We need the driven wheel of a small spur pair inside a prosthetic hand. It turns the screw that closes one finger.

The driving pinion is stainless steel with 29 teeth, module 0.4, 20° pressure angle, 3 mm wide. Its teeth are thinned by 0.04 mm at the pitch circle. The two shafts are 11.2 mm apart. Your wheel sits on the ground end of the screw, 3.00 mm in diameter, of which 3.3 mm stands out past a fixed bush flange. The wheel mustn't rub on that flange or stick out past the shaft's end.

It passes 36 mN m at up to 2,400 rpm, in both directions, about a second at a time and up to 2,000 times a day. It should be quiet, since the wearer hears it all day. Grease is present and dust is kept out. Four go into each hand, so 4,000 a year.

Centre distance and pinion settle the tooth count: 2 x 11.2 / 0.4 - 29 = 27. The pitch diameter is 10.8 mm and the outside 11.6 mm. With 27 and 29 teeth there is no common factor, so the same two teeth seldom meet and wear spreads evenly.

The load is small: 36 / 5.4 = 6.7 N at the pitch circle. Over a 3 mm face that is roughly 16 MPa at the tooth root, so brass is strong enough. It also runs well against the stainless pinion, where two stainless wheels could gall. C360 machines cleanly, so the wheel is turned, reamed and hobbed.

The teeth are thinned by 0.04 mm, as the pinion's are. That gives 0.08 mm of play at the pitch circle, which keeps the pair from binding without much rattle on reversal.

The wheel is a plain disc without a hub. At 3 mm wide it matches the pinion and leaves 0.3 mm to the flange when flush with the shaft's end. Its bore is 2.98 mm, a 0.02 mm press fit. The torque puts only 24 N round that seat, so no key is needed.

The part in build123d (millimetres):

```python
"""Gear. An involute spur gear, 20 degrees, with a round bore. Z = 0 is the face flush with the screw's end."""

import math
from build123d import *

RUN = 0.03
PRESS = 0.02
SCREW_D = 3
MODULE = 0.4
GEAR_TEETH = 27
GEAR_W = 3
BACKLASH = 0.04
SHAFT_D = 3
SHAFT_FLAT = 1


def polar(length, degrees):
    return length * complex(math.cos(math.radians(degrees)), math.sin(math.radians(degrees)))


def shaft_section(play=0):
    """A D-shaped section, for a wheel on a flatted shaft; not used here, as this bore is round."""
    r, flat = (SHAFT_D + play) / 2, SHAFT_FLAT + play / 2
    ends = [(side * math.sqrt(r ** 2 - flat ** 2), flat) for side in (-1, 1)]
    return Face(Wire([Edge.make_three_point_arc(ends[0], (0, -r), ends[1]), Edge.make_line(ends[1], ends[0])]))


teeth = GEAR_TEETH
bore = SCREW_D - PRESS

pitch, involute = MODULE * teeth / 2, lambda a: math.tan(a) - a
base, root, top = pitch * math.cos(math.radians(20)), pitch - 1.25 * MODULE, pitch + MODULE
half = lambda r: math.degrees((math.pi * MODULE / 2 - BACKLASH) / (2 * pitch) + involute(math.radians(20)) - involute(math.acos(min(base / r, 1))))
at = lambda r, k, side: (lambda p: (p.real, p.imag))(polar(r, 360 * k / teeth + side * half(r)))
with BuildPart() as gear:
    with BuildSketch():
        edges = []
        for k in range(teeth):
            for side in (-1, 1):
                edges += [Edge.make_line(at(root, k, side), at(base, k, side)), Edge.make_three_point_arc(*(at(r, k, side) for r in (base, pitch, top)))]
            edges += [Edge.make_three_point_arc(*(at(top, k, side) for side in (-1, 0, 1))), Edge.make_line(at(root, k, 1), at(root, k + 1, -1))]
        add(Face(Wire.combine(edges)[0]))
        add(Face(Wire.make_circle(bore / 2)) if bore else shaft_section(RUN), mode=Mode.SUBTRACT)
    extrude(amount=GEAR_W)

result = gear.part
```
